Cover for the open back of a robot's cast elbow, in reach of people's hands. Datum: z on the elbow axis, x along the forearm.

- Continue the casting's skin, a Bézier blend drawn by four sections, of which it meets only the first and the last (end points x, z; half width): 60, 0 / −60, 0; 60. 60, 15 / −56.5, 135; 59.2. 62, 30 / −74, 134; 59.2. 64, 30 / 64, 110; 40.
- Casting's edge in side view: −70, 20; −4.5, 20; −0.2, 99.5; 70, 107; inner corners R6 and R20. A fixed ring faces the tip at x = 62.
- Fixing points: M3 thread at x = 49, z = 103.5 in a flat 11 wide, with a Ø5.2 register 1.3 deep; M3 threads in pads at radius 56.5, z = 31, 135° and 225°, leaning 0.75°.
- Inside: cables and a post up to z = 66.
- IP54, removable for service, 500 a year.

A double-curved shell with a boss and a sealing edge comes out of an injection mould complete, apart from drilling. PC-ABS V0 is tough and flame-retardant. The wall is 2.4 mm.

The edge does the sealing. A 0.8 mm lip runs all round and leaves a 0.8 mm seam to the casting. Behind it, hidden from splashes, a rebate holds a foam strip 4 mm high, squeezed to 2.7. Under the tip a sloping pad thickens the lip at the mould's gate.

Three screws hold it. The top one stands in a well in a boss, whose Ø5 spigot enters the casting's register and places the cap. Two countersunk screws pull the skirt in; their heads lie flush, where hands pass. Inside the skirt two flats match the leaning pads, and that lean is also their mould draft.

I cut the rear corner with a facet at 27°, rounded R3 outside and R1.5 inside so that the wall stays even.

The part in build123d (millimetres):

```python
"""Elbow cap."""

import math
from functools import cache
from build123d import *

CLEAR = {2.5: 2.9, 3: 3.4, 4: 4.5, 6: 6.6, 8: 9, 10: 11}
EDGE = 0.3  # broken edge
BOSS_RECESS = 2.3
SPOT = 1  # depth of spot faces in cast walls
PILOT = 2  # how far a link reaches over the hub that it is screwed to
GASKET_GAP = 2.7
CAP_LIP, SEAM_GAP = 0.8, 0.8  # the lip all round a cap's edge that covers the strip, and the seam that it leaves
FACET_BLEND = 3  # round the edge of a cap's facet
FACET_ROOT = 1.5  # in the corner behind that edge
GATE_PAD_SLOPE = 16  # of the pad under a cap's tip, which thickens the lip at the mould's gate and keeps the strip off its stub
CAP_TIP = (18, 40, 10)  # a large cap's tip ends in lands, not in feather edges: its half width, their spread and lean
CAP_SPIGOT = (2, 1, 0.2)
SKIRT_SCREWS = (135, 225)
SKIRT_SCREW = 3
SUNK_HEAD = 6.72
POLE_W = 1.28
MOULD_DRAFT, SKIRT_DRAFT = 1.5, 0.75  # the second of the flat seats inside a cap's skirt, and of their pads


class LARGE:
    """Base, shoulder and elbow joints."""
    name = "Large"
    radius, port_radius, height, port = 60, 60, 78, 73  # barrel, side port, ring to port axis, axis to port ring
    back, crown, waist = (-57.5, 168), (-68, 164), 1  # the poles that draw back and crown out, and the slimming of the flanks
    facet_z, facet_angle = 143, 22
    seam = ((-70, 19), (-4, 19), (0.7, 108), (26, 128), (80, 136))  # side view of the cap's edge
    seam_radii = (6, 30, 60)
    ring_w, ring_t = 6, 1.5
    wall, cap_wall, cap_floor, back_wall = 4.5, 2.4, 2, 37
    gasket_w = 2  # the sponge strip's width
    cap_seat, cap_screw, skirt_screw, skirt_z, skirt_r, pad_r = 131.5, 10, 8, 31, 59.5, 56.6  # the cap's three fixings on the casting
    mouth_d, pilot_d, seat_z, pilot_end = 114, 98, 13, 27  # the cartridge's seat
    hub_d, face_z, web, way_d = 75, -13, 6, 48  # output hub, and the wall of the link on it
    screw, screws, link_pcd, link_screw, dowel = 4, 12, 67, 14, 4
    flange_d, flange_z, split_z, shell_pcd, shell_screw, clamp_screw, shell_dowel_angle = 113, -4, 7, 105, 25, 16, 60
    roller = (60, 90, 13, 74.2, 4.9)  # crossed roller bearing: bore, outside, width, pitch circle, roller
    roller_z, seal_d, seal_w = -3, 85, 5
    cup_z, cup_d, boss_d, boss_t, boss_pcd, boss_screw = 11.5, 63.5, 40, 6, 30, (6, 16)  # strain wave set 25
    spline_z, spline_d, spline_w, spline_pcd, spline_screw, head_room_d = 33.5, 85, 10, 75, 20, 8
    gear_d, collar_d = 97, 97  # outsides of the cartridge
    ball, ball_name, ball_z = (25, 37, 7, 28.8), "6805", (46, 80)  # rotor bearings: bore, outside, width, inner ring
    stator_d, stack, stack_z, gap_d, rotor_bore, winding, rim, poles = 85, 18, 58.5, 63, 51, 5.5, 2.2, 16
    spring = (36.6, 30.6, 0.4, 1.8)  # wave washer: outside, inside, sheet, working height
    circlip = (1.2, 23.9, 1.3, 3, 4.4)  # DIN 471: thickness, groove, groove's width, back, lugs
    shaft_bore, flats, tube_d, tube_bore = 20.5, 23.5, 19, 15
    tube_ball, tube_ball_name = (17, 23, 4, 20.2), "6703"  # at the cable tube's encoder end
    oldham = (38, 32, 5)  # the wave generator's coupling ring: outside, across its flats, thickness
    plate_z, plate_t, plate_pcd, light_screw, plate_screw, tie_screw = 83.5, 6.5, 91, 3, 12, 60
    brake_d, brake_h, brake_pcd, brake_screw = 60, 14, 53, 16
    encoder_d = (33, 45, 57)  # output ring, motor ring's inside and outside
    pole_pairs, hub_web = (32, 67), (35, 53)  # on the master tracks of output ring and motor ring; the encoder hub's recess and outside
    post_r, post, stud = 38, 20, 6
    board_d, board_flat, board_hole, bracket_bore = 92, 38, 13, 9
    boss_pins, drum_holes = 4, 8
    lead_r, lead_hole, lead_bore, lead_angle, brake_lead_angle, bundle_d, clip_r = 37, 7, 5, 80, 280, 4, 42.5
    motor_socket, brake_socket = (37.9, 142, 50), (37, 228)  # under the board: radius, angle, mouth
    motor_pegs = []
    amps, brake_watts = 12, 7  # phase current at the motor's torque, 18 A at the peak; 0.16 N m/A makes 41 V at 3,000 rpm
    motor_lead, brake_lead, motor_wire = 41, 35, "AWG16 PTFE"  # free lengths
    tie_leads, clip_leads = (34, 20), (32, 24)  # to the power plug and the control plug
    gear, gear_torque, motor_torque, brake_torque, peak = 25, 87, 1.9, 2, 200  # frame size, then N m


class SMALL:
    """The three wrist joints."""
    name = "Small"
    radius, port_radius, height, port = 40, 40, 60, 50
    back, crown, waist = (-38.5, 128), (-36, 117), 2
    facet_z, facet_angle = 107.5, 20
    seam = ((-50, 16), (-2, 16), (6, 76), (26, 93), (56, 96))
    seam_radii = (3, 30, 30)
    ring_w, ring_t = 4, 1.2
    wall, cap_wall, cap_floor, back_wall = 3.5, 2, 1.6, 33
    gasket_w = 1.5  # under the cap's tip the strip lies on the sliding ring, clear of the bearing housing that turns inside it
    cap_seat, cap_screw, skirt_screw, skirt_z, skirt_r, pad_r = 93, 8, 6, 26, 39.3, 36.8
    mouth_d, pilot_d, seat_z, pilot_end = 75, 63, 8, 20
    hub_d, face_z, web, way_d = 45, -12, 4, 26
    screw, screws, link_pcd, link_screw, dowel = 3, 8, 38, 10, 3
    flange_d, flange_z, split_z, shell_pcd, shell_screw, clamp_screw, shell_dowel_angle = 74, -4, 2.5, 68, 20, 10, 45
    roller = (30, 55, 10, 42.1, 3.8)
    roller_z, seal_d, seal_w = -4, 52, 4
    cup_z, cup_d, boss_d, boss_t, boss_pcd, boss_screw = 7.5, 43.2, 27.2, 4.5, 20, (4, 12)  # strain wave set 17
    spline_z, spline_d, spline_w, spline_pcd, spline_screw, head_room_d = 27.5, 60, 6.5, 54, 16, 5.9
    gear_d, collar_d = 62.4, 60
    ball, ball_name, ball_z = (17, 26, 5, 19.9), "6803", (36, 59)
    stator_d, stack, stack_z, gap_d, rotor_bore, winding, rim, poles = 50, 14, 43.5, 35, 26, 4, 1.6, 20
    spring = (25.6, 21.4, 0.3, 1.4)
    circlip = (1, 16.2, 1.1, 2.3, 3.8)
    shaft_bore, flats, tube_d, tube_bore = 12, 15.5, 11, 9
    tube_ball, tube_ball_name = (10, 15, 4, 12.6), "6700"
    oldham = (27, 23, 3.5)
    plate_z, plate_t, plate_pcd, light_screw, plate_screw, tie_screw = 62.5, 5, 55, 2.5, 8, 45
    brake_d, brake_h, brake_pcd, brake_screw = 40, 10, 34, 12
    encoder_d = (29, 32, 37)
    pole_pairs, hub_web = (32, 42), (30, 36)
    post_r, post, stud = 26.5, 15, 3
    board_d, board_flat, board_hole, bracket_bore = 60, 25, 9, 5.6
    boss_pins, drum_holes = 0, 0
    lead_r, lead_hole, lead_bore, lead_angle, brake_lead_angle, bundle_d, clip_r = 22.2, 4.2, 3.2, 85, 275, 3, 26.5
    motor_socket, brake_socket = (24.6, 149, 51), (24.5, 224)
    motor_pegs, peg_d = [(2.54, 2.5), (2.54, -2.5)], 1.7  # Molex Nano-Fit header
    amps, brake_watts = 4.4, 4  # 7.5 A at the peak
    motor_lead, brake_lead, motor_wire = 29, 22, "AWG22 PTFE"
    tie_leads, clip_leads = (31, 19), (26, 26)
    gear, gear_torque, motor_torque, brake_torque, peak = 17, 31, 0.42, 0.4, 50


class ELBOW:
    """The forearm's root: a large barrel with a small port, and no drive."""
    name = "Elbow"
    radius, port_radius, height, port = LARGE.radius, SMALL.radius, 70, 64
    back, crown, waist = (-56.5, 135), (-74, 134), 0.8
    facet_z, facet_angle = 126, 27
    seam = ((-70, 20), (-4.5, 20), (-0.2, 99.5), (70, 107))
    seam_radii = (6, 20)
    wall, cap_wall, cap_floor, back_wall = LARGE.wall, LARGE.cap_wall, LARGE.cap_floor, LARGE.back_wall
    gasket_w = LARGE.gasket_w
    light_screw, cap_screw, skirt_screw, skirt_z = LARGE.light_screw, LARGE.cap_screw, LARGE.skirt_screw, LARGE.skirt_z
    cap_seat, skirt_r, pad_r = 103.5, 59.4, 56.5


class ROOT:
    """The forearm tube's coupling in the elbow's port: a wrist's outside, but it bears a large joint's torque as bending."""
    radius, ring_w, ring_t, mouth_d = SMALL.radius, SMALL.ring_w, SMALL.ring_t, SMALL.mouth_d
    hub_d, face_z, web, way_d = 66, -10, 11, 32
    screw, screws, link_pcd, link_screw, dowel = 4, 12, 56, 20, 4


for size in (LARGE, SMALL):  # levels that follow from those above
    size.roller_end = size.roller_z + size.roller[2]
    size.thread_z, size.flange_end = size.roller_end - 0.3, size.cup_z + BOSS_RECESS  # the ring nut's thread
    size.nose_z = size.face_z + PILOT + 0.5
    size.spline_end = size.spline_z + size.spline_w
    size.brake_z = size.plate_z + size.plate_t
    size.encoder_z = size.brake_z + size.brake_h + 0.5
    size.board_z = size.brake_z + size.post
    size.track_z = size.board_z - 1.4  # both magnet tracks, 0.4 under the readers
    size.track_r = [pairs * POLE_W / math.pi for pairs in size.pole_pairs]
    size.hub_z, size.ring_z = size.brake_z + 3.5, size.encoder_z + 1.2  # the shoulders under the encoder hub, and under both magnet rings
    size.tube_ball_z = size.ring_z - size.tube_ball[2]
    size.cam_z = size.spline_z + 0.5  # the wave generator's face
    size.shaft_z, size.shaft_end = size.cam_z - 3.5, size.tube_ball_z - 0.5
    size.motor_end = size.plate_z + 1.5
    size.grommet_d = size.tube_bore + 4
    size.brake_head_z = size.brake_z + size.brake_h - size.light_screw - 0.2
    size.next = size
ELBOW.next = ROOT
ELBOW.floor_z = LARGE.web - LARGE.face_z
ELBOW.pilot_end = ELBOW.floor_z + SPOT
UP = (Align.CENTER, Align.CENTER, Align.MIN)
DOWN = (Align.CENTER, Align.CENTER, Align.MAX)


def chamfered(outline):
    """Corners (diameter, z) or (diameter, z, chamfer) of a turned outline, as points (radius, z)."""
    corners, points = [Vector(c[0] / 2, c[1]) for c in outline], []
    for k, corner in enumerate(corners):
        sides = (corners[k - 1], corners[(k + 1) % len(corners)])
        points += [corner + (side - corner).normalized() * outline[k][2] for side in sides] if len(outline[k]) > 2 else [corner]
    return [(p.X, p.Y) for p in points]


def turned(outline, mode=Mode.ADD, frame=Location()):
    """Revolves an outline about the frame's z."""
    with BuildSketch(Plane.XZ) as section:
        with BuildLine():
            Polyline(chamfered(outline), close=True)
        make_face()
    return revolve(frame * section.sketch, axis=frame.z_axis, mode=mode)


def blend(rows):
    """A smooth solid from the first round section to the last, drawn toward those between. A row: the section's two points (x, z) on y = 0, and its half width."""
    poles = [[(a[0], 0, a[1]), (a[0], 2 * half, a[1]), (b[0], 2 * half, b[1]), (b[0], 0, b[1])] for a, b, half in rows]
    flank = Face.make_bezier_surface(poles, [[1, 1 / 3, 1 / 3, 1]] * len(rows))
    rims = flank.edges().sort_by(Axis.Y)[-2:]
    return Solid(Shell([flank, flank.mirror(Plane.XZ), *(Face(Wire([rim, rim.mirror(Plane.XZ)])) for rim in rims)]))


@cache
def skin(s, inset=0.0):
    """A housing with its cap: one blend from the ring round the corner to the port, and the facet on that corner. With inset, the room inside a wall."""
    r, q = s.radius - inset, s.port_radius - inset
    throat = s.height - q
    with BuildPart() as body:
        add(blend([((r, 0), (-r, 0), r),
                   ((r, throat / 2), (s.back[0] + inset, s.back[1] - inset), r - s.waist),
                   (((r + s.port) / 2, throat), (s.crown[0] + inset, s.crown[1] - inset), r - s.waist),
                   ((s.port, throat), (s.port, s.height + q), q)]))
        split(bisect_by=Plane(Pos(0, 0, s.facet_z) * Rot(0, -s.facet_angle, 0)).offset(-inset), keep=Keep.BOTTOM)
        if not inset:
            fillet(body.faces().filter_by(GeomType.PLANE).sort_by(Axis.Z)[-1].edges(), FACET_BLEND)
    return body.part


@cache
def cap_side(s, gap=0.0):
    """All that lies on the cap's side of the seam, from gap beyond it."""
    far = 200
    with BuildPart() as side:
        with BuildSketch(Plane.XZ) as view:
            with BuildLine():
                Polyline((-far, s.seam[0][1]), *s.seam[1:], (far, s.seam[-1][1]), (far, far), (-far, far), close=True)
            make_face()
            for corner, radius in zip(s.seam[1:], s.seam_radii):
                fillet(view.vertices().sort_by_distance((*corner, 0))[0], radius)
            if gap:
                offset(amount=-gap, kind=Kind.INTERSECTION)
        extrude(amount=far, both=True)
    return side.part


def port_wall(s):
    return Plane.YZ.offset(s.port + s.next.face_z - s.next.web - SPOT)


def skirt_pads(s):
    """The two pads that a cap's skirt is screwed to; z points outward."""
    return [Rot(0, 0, angle) * Pos(s.pad_r, 0, s.skirt_z) * Rot(0, 90 - SKIRT_DRAFT, 0) for angle in SKIRT_SCREWS]


def cap_seat(s):
    """Where a cap's boss stands on top of the port's wall."""
    return Pos(port_wall(s).origin.X + (SPOT + s.next.web + PILOT) / 2, 0, s.cap_seat)


def drafted_pin(s, z, d):
    """Rises from z over a cap's seat."""
    with Locations(cap_seat(s) * Pos(0, 0, z)):
        Cone(d / 2, d / 2 + 20 * math.tan(math.radians(MOULD_DRAFT)), 20, align=UP)


def well_d(s):
    return 2 * s.light_screw + 0.4


@cache
def cap_boss(s):
    """Stands on the casting, and enters its register"""
    over, long, _ = CAP_SPIGOT
    with BuildPart() as boss:
        drafted_pin(s, 0, well_d(s) + 2.4)
        turned([(0, -long), (s.light_screw + over, -long, EDGE), (s.light_screw + over, 0), (0, 0)], frame=cap_seat(s))
    return boss.part


@cache
def cap_well(s):
    """Well and hole of the screw in that boss"""
    with BuildPart() as well:
        drafted_pin(s, s.cap_floor, well_d(s))
        with Locations(cap_seat(s) * Pos(0, 0, s.cap_floor)):
            Cylinder(CLEAR[s.light_screw] / 2, s.cap_floor + CAP_SPIGOT[1], align=DOWN)
    return well.part


def cap_end(s, gap=SEAM_GAP):
    return Plane.YZ.offset(s.port - s.next.ring_w / 2 - gap)


@cache
def clear_of_rim(s, gap):
    """All that lies gap or more from the seam and from the port's sliding ring."""
    with BuildPart() as side:
        add(cap_side(s, gap))
        split(bisect_by=cap_end(s, gap), keep=Keep.BOTTOM)
    return side.part


def cap_tip(s):
    """On the cap's end, level with the top of the port."""
    return Pos(cap_end(s).origin.X, 0, s.height + s.port_radius)


@cache
def cap_outside(s):
    """The skin up to a cap's tip."""
    half, spread, lean = CAP_TIP
    with BuildPart() as outside:
        add(skin(s))
        split(bisect_by=cap_end(s), keep=Keep.BOTTOM)
        for side in (1, -1) * (s is LARGE):
            split(bisect_by=Plane(cap_tip(s) * Pos(0, side * half, 0) * Rot(0, 0, -side * spread) * Rot(side * (lean - 90), 0, 0)), keep=Keep.BOTTOM)
    return outside.part


@cache
def cap_inside(s, inset):
    """The room inside a cap's lip, wall or gasket, less the gate's pad."""
    with BuildPart() as inside:
        add(skin(s, inset))
        split(bisect_by=Plane(cap_tip(s) * Pos(0, 0, -inset) * Rot(0, GATE_PAD_SLOPE, 0)), keep=Keep.BOTTOM)
    return inside.part


@cache
def cap_room(s):
    """The hollow under a cap and the gasket's rebate behind its lip, less the boss and the skirt's two flat seats."""
    with BuildPart() as hollow:
        add(cap_inside(s, s.cap_wall))
        fillet(hollow.faces().filter_by(GeomType.PLANE).sort_by(Axis.X)[0].edges(), FACET_ROOT)
        for pad in skirt_pads(s):
            split(bisect_by=Plane(pad), keep=Keep.BOTTOM)
    with BuildPart() as wall:
        add(clear_of_rim(s, GASKET_GAP))
        add(hollow.part, mode=Mode.SUBTRACT)
    with BuildPart() as room:
        add(cap_inside(s, CAP_LIP))
        add(wall.part, mode=Mode.SUBTRACT)
        add(cap_boss(s), mode=Mode.SUBTRACT)
    return room.part


s = ELBOW

sunk, hole = s.skirt_r - s.pad_r, CLEAR[SKIRT_SCREW]
with BuildPart() as shell:
    add(clear_of_rim(s, SEAM_GAP))
    add(cap_boss(s))
    add(cap_outside(s), mode=Mode.INTERSECT)
    add(cap_room(s), mode=Mode.SUBTRACT)
    add(cap_well(s), mode=Mode.SUBTRACT)
    for pad in skirt_pads(s):  # the heads lie flush, and seal on their cones
        turned([(0, -1), (hole, -1), (hole, sunk - (SUNK_HEAD - hole) / 2), (SUNK_HEAD + 2, sunk + 1), (0, sunk + 1)], Mode.SUBTRACT, pad)

result = shell.part
```
